The electrics of a heated laboratory shaker stand in a bay behind its leaning tower. This part closes the bay and stiffens the tower against a force of about 100 N that rotates at up to 500 rpm.

Datum: x from the centre plane, y rearward, z up from the bench.

1. Floor flange: upright, outer face at y 648, up to z 88; M4 threads at x ±183, z 55.
2. Sockets in that flange must stay open to the user over x ±172, up to z 78.
3. Roof flange: outer face also at y 648; M3 threads at x ±120, z 381.5. The roof sheet above the cover is 1.5 mm thick, reaches x ±195 and slopes 14° down to the rear; its top face ends at y 648, z 393.8.
4. Tower: its rear faces lean 7.5° rearward going up, and pass through y 558.4 at z 60 and y 600.5 at z 380. M3 threads at x ±211, z 60, 220 and 380.
5. An M4 earth stud at x 165, z 345.
6. Warm air must escape; IP 30.
7. It comes off alone for service. People may grip its edges when lifting the machine.

The tower leans and the bay's back is upright, so the cover has to be a tapered box: about 95 mm deep at the bottom and 45 mm at the top. I fold it from one 1.5 mm DC01 sheet, laser-cut and powder-coated. Each side has a wing, then a flange that lies on the tower's leaning face.

Two legs run down beside the sockets to z 18 and are screwed to the floor flange with M4. They tie the tower to the floor, so the cover works as a brace. Between them the back stops at z 80, and the sockets stay open.

All screws enter from outside, so the cover comes off while the roof stays on. The flanges' free corners have a 5 mm radius, because hands land there. The cut edges are brushed to a 0.3 mm break before the sheet is bent, because square ones would be too sharp to lift by. Four groups of sixteen slots, each 40 × 2 mm, let cool air in low down and warm air out higher up, and stay under the 2.5 mm limit of IP 30.

The top of each wing keeps to that limit too. Its edge runs straight on from the tower to the bend at y 646.5, z 391.5, and leaves a gap of 1.2 mm at most under the roof. If it turned level at y 639.5, the gap there would be about 2.9 mm, 0.4 mm too much.

The part in CadQuery (millimetres):

```python
"""Rear cover. It laps over the floor's and the roof's flanges, and comes off alone. Its legs are screwed to the floor flange and brace the tower."""

from math import cos, radians, sin, tan
import cadquery as cq

CLEAR = {3: 3.4, 4: 4.5}  # clearance holes
SHEET, PLATE = 1.5, 3  # the sheet's cut edges are brushed to a 0.3 mm break before bending; drawn square
FLOOR = 18
CREST_Y, CREST_Z, TOWER_DEEP, LEAN, ROOF_SLOPE = 507, 429, 100, 7.5, 14
BACK_Y, BACK_HALF, LEG_X = 649.5, 195, 174  # rear bay
PORT_TOP = 88
INLET_Z = 55


def tower_y(z):
    return CREST_Y - (CREST_Z - z) * tan(radians(LEAN))


def roof_z(y):
    return CREST_Z - (y - CREST_Y) * tan(radians(ROOF_SLOPE))


TAIL = cq.Vector(0, cos(radians(LEAN)), -sin(radians(LEAN)))


def fold(plane, leg, long):
    """A bend with an inside radius of SHEET, and its leg along the plane's y axis. The sharp outer corner is the
    origin, and the sheet that it continues lies along the x axis."""
    r, k = 2 * SHEET, cos(radians(45))
    return (
        cq.Workplane(plane)
        .moveTo(r, 0)
        .threePointArc((r - r * k, r - r * k), (0, r))
        .lineTo(0, leg)
        .lineTo(SHEET, leg)
        .lineTo(SHEET, r)
        .threePointArc((r - SHEET * k, r - SHEET * k), (r, SHEET))
        .close()
        .extrude(long)
    )


back = cq.Workplane("XZ", origin=(0, BACK_Y, 0))
top, neck = roof_z(BACK_Y) - 2, BACK_Y - 10
low, high = ((tower_y(z) + TOWER_DEEP + SHEET / cos(radians(LEAN)), z) for z in (FLOOR, roof_z(CREST_Y + TOWER_DEEP) - 2))
long = (high[1] - low[1]) / cos(radians(LEAN))

# back sheet, folded forward at its side
bend_x, bend_y = -BACK_HALF + 2 * SHEET, BACK_Y - 2 * SHEET
cover = (
    back.polyline([(0, PORT_TOP - 8), (0, top), (bend_x, top), (bend_x, FLOOR), (-LEG_X, FLOOR), (-LEG_X, PORT_TOP - 8)])
    .close()
    .extrude(SHEET)
)
corner = cq.Plane((-BACK_HALF, BACK_Y, top), (1, 0, 0), (0, 0, -1))
cover = cover.union(fold(corner, BACK_Y - neck, top - FLOOR))

# wing, folded outward along the tower's back
lap = cq.Plane(cq.Vector(-BACK_HALF + SHEET, *low) - TAIL * SHEET, TAIL, (0, sin(radians(LEAN)), cos(radians(LEAN))))
wing = (
    cq.Workplane("YZ", origin=(-BACK_HALF, 0, 0))
    .polyline([(bend_y, FLOOR), (bend_y, top), high, low])  # its top follows the roof right to the bend, for IP 30
    .close()
    .extrude(SHEET)
    .cut(cq.Workplane(lap).rect(2 * SHEET, 2 * SHEET, centered=False).extrude(long + 10, both=True))
)
cover = cover.union(wing).union(fold(lap, 31.5 + SHEET, long))
cover = cover.faces("<X").edges(cq.selectors.ParallelDirSelector(TAIL)).fillet(5)  # the free corners, where a hand lifts the machine

slots = [(-90 + 8 * (i - 7.5), z) for z in (350, 125) for i in range(16)]
cover = cover.cut(back.pushPoints(slots).slot2D(40, 2, 90).extrude(SHEET))  # IP 30

# screw holes
tower_back = cq.Plane((0, tower_y(0) + TOWER_DEEP, 0), (-1, 0, 0), TAIL)
back_screws = [(211, z / cos(radians(LEAN))) for z in (60, 220, 380)]
cover = (
    cover.cut(cq.Workplane(tower_back).pushPoints(back_screws).circle(CLEAR[3] / 2).extrude(PLATE, both=True))
    .cut(back.moveTo(-120, roof_z(BACK_Y) - 12).circle(CLEAR[3] / 2).extrude(PLATE, both=True))
    .cut(back.moveTo(-LEG_X - 9, INLET_Z).circle(CLEAR[4] / 2).extrude(PLATE, both=True))
)

cover = cover.mirror("YZ", union=True)

# earth stud
cover = cover.cut(back.moveTo(165, 345).circle(4 / 2).extrude(PLATE, both=True))

result = cover
```
